- Front half of a corded hand control with which a patient runs and stops a leg exerciser.
- Datum: seam plane z 0, z toward the user; x across, y up.
- Back half: the same seam outline, head 94 wide, grip 66, y -79 to 80. For 1.5 behind the seam its outside is cut back 0.8, as a groove for the bead of a rubber boot that is pulled over the closed case. It has a tongue 1 thick and 1.5 high, 1.4 inside the outline. Four 2.9 mm tapping screws come from it at (±24, 21) and (±16, -66).
- Display: 80 × 36 board, front at z 15.5, centre y 48, holes 75 × 31; glass unit 7.6 high.
- Window: clear pane 65.6 × 15.6 × 2 in front of the display, glued to a label on the head's face.
- Key board: front at z 8, centre y -29, holes 45 × 53. Both boards take 2.2 mm tapping screws.
- Membrane keypad on the grip's face; its flat tail enters at y 5.
- Cord grip: 9 mm hole at the bottom, on the seam.
- Handled daily, sometimes dropped, wiped with disinfectant. 800 a year.

Twelve screw bosses, a seam and two face heights in one light shell call for injection moulding. ABS is tough enough for a hand-held case. The walls are 2.4 mm with 1.5° of draft, and everything opens along z, even the half-round for the cord, as it lies on the seam.

The display sets the head's height: 15.5 + 7.6 = 23.1 mm, then half a millimetre of air and the wall, so 26 mm. The keys need less depth, so the grip's face is at 17 mm, and a curved, sloping step joins the two.

The bosses rise to the height of whatever they hold: the seam for the case screws, z 15.5 for the display and z 8 for the key board. Their holes taper slightly, so the core pins release. For the case screws alone, holes 11 mm deep would do, but they would leave the bosses solid for 12.6 mm in the head and 3.6 mm in the grip, about 6 mm across against a 2.4 mm wall. Moulded so, they would sink the face or hold voids. These holes are therefore 23 mm deep in the head and 14 mm in the grip, which leaves 3 mm to the face and at most 2.2 mm of plastic round the hole. The head's two core pins are slender for that, 2.4 mm tapering to 1.9 mm over their 23 mm, so they are separate hardened pins that can be replaced.

Inside the rim a step 1.7 mm deep takes the back's tongue and leaves a 1.3 mm lip outside it. The window is 66 × 16 mm, and a 26 × 2 mm slot passes the keypad's tail.

The model, in FreeCAD:

```python
"""Front shell."""

import math
import FreeCAD as App
import Part
from FreeCAD import Vector

SIDES = (-1, 1)  # left, right across x; low, high along y


def cos(degrees):
    return math.cos(math.radians(degrees))


def sin(degrees):
    return math.sin(math.radians(degrees))


def tan(degrees):
    return math.tan(math.radians(degrees))


SHELL_WALL = 2.4
SHELL_DRAFT = 1.5
HEAD_HALF, GRIP_HALF, HAND_Y, NECK_Y, HAND_BOW = 47, 33, (-79, 80), (6, 20), 5
GRIP_Z, HEAD_Z, STEP_CENTRE, STEP_R = 17, 26, -70, 84
CASE_SCREWS = [(s * x, y) for x, y in ((24, 21), (16, -66)) for s in SIDES]
LCD_Y, LCD_Z, LCD_HOLES, WINDOW = 48, 15.5, (75, 31), (66, 16)
KEY_BOARD_Y = -29
KEY_BOARD_Z = 8
KEY_BOARD_HOLES = (45, 53)
RELIEF_D = 9
STEP_LEAN = 15
FRONT_R = 3.5
TONGUE = (1.4, 1.5)
BOSS_FLOOR = 3  # from the end of a case screw's hole to the face: a boss left solid would sink it
LCD_SCREWS = [(s * LCD_HOLES[0] / 2, LCD_Y + t * LCD_HOLES[1] / 2) for s in SIDES for t in SIDES]
KEY_SCREWS = [(s * KEY_BOARD_HOLES[0] / 2, KEY_BOARD_Y + t * KEY_BOARD_HOLES[1] / 2) for s in SIDES for t in SIDES]
TAIL_SLOT_Y = 5


def hand_plan(inset, z=0):
    """The closed outline at height z, with its corners rounded."""
    r = 12
    head_bow = (HEAD_HALF**2 + HAND_BOW**2) / (2 * HAND_BOW)
    grip_bow = (GRIP_HALF**2 + HAND_BOW**2) / (2 * HAND_BOW)
    head_y, grip_y = HAND_Y[1] - head_bow, HAND_Y[0] + grip_bow
    # where the end bows run into the corner arcs
    head_a = math.degrees(math.acos((HEAD_HALF - r) / (head_bow - r)))
    grip_a = math.degrees(math.acos((GRIP_HALF - r) / (grip_bow - r)))
    lean = math.degrees(math.atan2(HEAD_HALF - GRIP_HALF, NECK_Y[1] - NECK_Y[0]))
    run = r * tan(lean / 2)

    # arcs as centre x, centre y, radius, first angle, last angle
    right = [
        (GRIP_HALF - r, grip_y - (grip_bow - r) * sin(grip_a), r - inset, -grip_a, 0),
        (GRIP_HALF + r, NECK_Y[0] - run, r + inset, 180, 180 - lean),
        (HEAD_HALF - r, NECK_Y[1] + run, r - inset, -lean, 0),
        (HEAD_HALF - r, head_y + (head_bow - r) * sin(head_a), r - inset, 0, head_a),
    ]
    left = [(-x, y, radius, 180 - b, 180 - a) for x, y, radius, a, b in right[::-1]]
    arcs = right + [(0, head_y, head_bow - inset, head_a, 180 - head_a)]
    arcs += left + [(0, grip_y, grip_bow - inset, 180 + grip_a, 360 - grip_a)]

    edges = []
    last = None
    for x, y, radius, a, b in arcs:
        start, middle, end = [Vector(x + radius * cos(t), y + radius * sin(t), z) for t in (a, (a + b) / 2, b)]
        if last is not None and last.distanceToPoint(start) > 1e-5:
            edges.append(Part.LineSegment(last, start).toShape())
        edges.append(Part.Arc(start, middle, end).toShape())
        last = end
    return Part.Wire(edges)


def drafted(inset, height):
    """The drafted block over the outline, with its top edge rounded."""
    top = hand_plan(inset + height * tan(SHELL_DRAFT), height)
    block = Part.makeLoft([hand_plan(inset), top], True, True)
    rim = [e for e in block.Edges if e.CenterOfMass.z > height - 0.01]
    return block.makeFillet(FRONT_R - inset, rim)


def front_skin(inset=0):
    """A low face for the keys and a high one for the display, with a curved step between them."""
    foot = STEP_R + inset / cos(STEP_LEAN) - GRIP_Z * tan(STEP_LEAN)
    step = Part.makeCone(foot, foot + 40 * tan(STEP_LEAN), 40, Vector(0, STEP_CENTRE, 0))
    head = drafted(inset, HEAD_Z - inset).cut(step)
    return drafted(inset, GRIP_Z - inset).fuse(head).removeSplitter()


def posts(spots, foot, d, height):
    """Drafted screw bosses, up from their free end."""
    return [Part.makeCone(d / 2, d / 2 + height * tan(0.75), height, Vector(x, y, foot)) for x, y in spots]


room = front_skin(SHELL_WALL)
for spots, foot, d in ((CASE_SCREWS, 0, 5.6), (LCD_SCREWS, LCD_Z, 4.6), (KEY_SCREWS, KEY_BOARD_Z, 4.6)):
    for post in posts(spots, foot, d, 30):
        room = room.cut(post)

shell = front_skin().cut(room)
tongue = Part.Face(hand_plan(TONGUE[0] - 0.1)).cut(Part.Face(hand_plan(SHELL_WALL + 1)))
shell = shell.cut(tongue.extrude(Vector(0, 0, TONGUE[1] + 0.2)))
for spots, foot, d, depth in (
    (CASE_SCREWS[:2], 0, 2.4, HEAD_Z - BOSS_FLOOR),
    (CASE_SCREWS[2:], 0, 2.4, GRIP_Z - BOSS_FLOOR),
    (LCD_SCREWS, LCD_Z, 1.8, 6),
    (KEY_SCREWS, KEY_BOARD_Z, 1.8, 6),
):
    for x, y in spots:
        shell = shell.cut(Part.makeCone(d / 2, d / 2 - depth * tan(0.6), depth, Vector(x, y, foot)))

window = Part.makeBox(WINDOW[0], WINDOW[1], HEAD_Z, Vector(-WINDOW[0] / 2, LCD_Y - WINDOW[1] / 2, KEY_BOARD_Z))
window = window.makeFillet(2, [e for e in window.Edges if e.BoundBox.ZLength > 1])
shell = shell.cut(window)

low, high = TAIL_SLOT_Y - 1, TAIL_SLOT_Y + 1
tail_slot = Part.Wire([
    Part.LineSegment(Vector(-12, low, KEY_BOARD_Z), Vector(12, low, KEY_BOARD_Z)).toShape(),
    Part.Arc(Vector(12, low, KEY_BOARD_Z), Vector(13, TAIL_SLOT_Y, KEY_BOARD_Z), Vector(12, high, KEY_BOARD_Z)).toShape(),
    Part.LineSegment(Vector(12, high, KEY_BOARD_Z), Vector(-12, high, KEY_BOARD_Z)).toShape(),
    Part.Arc(Vector(-12, high, KEY_BOARD_Z), Vector(-13, TAIL_SLOT_Y, KEY_BOARD_Z), Vector(-12, low, KEY_BOARD_Z)).toShape(),
])
shell = shell.cut(Part.Face(tail_slot).extrude(Vector(0, 0, HEAD_Z)))

shell = shell.cut(Part.makeCylinder(RELIEF_D / 2, 10, Vector(0, HAND_Y[0] - 5, 0), Vector(0, 1, 0)))

result = shell.removeSplitter()
Part.show(result)
```
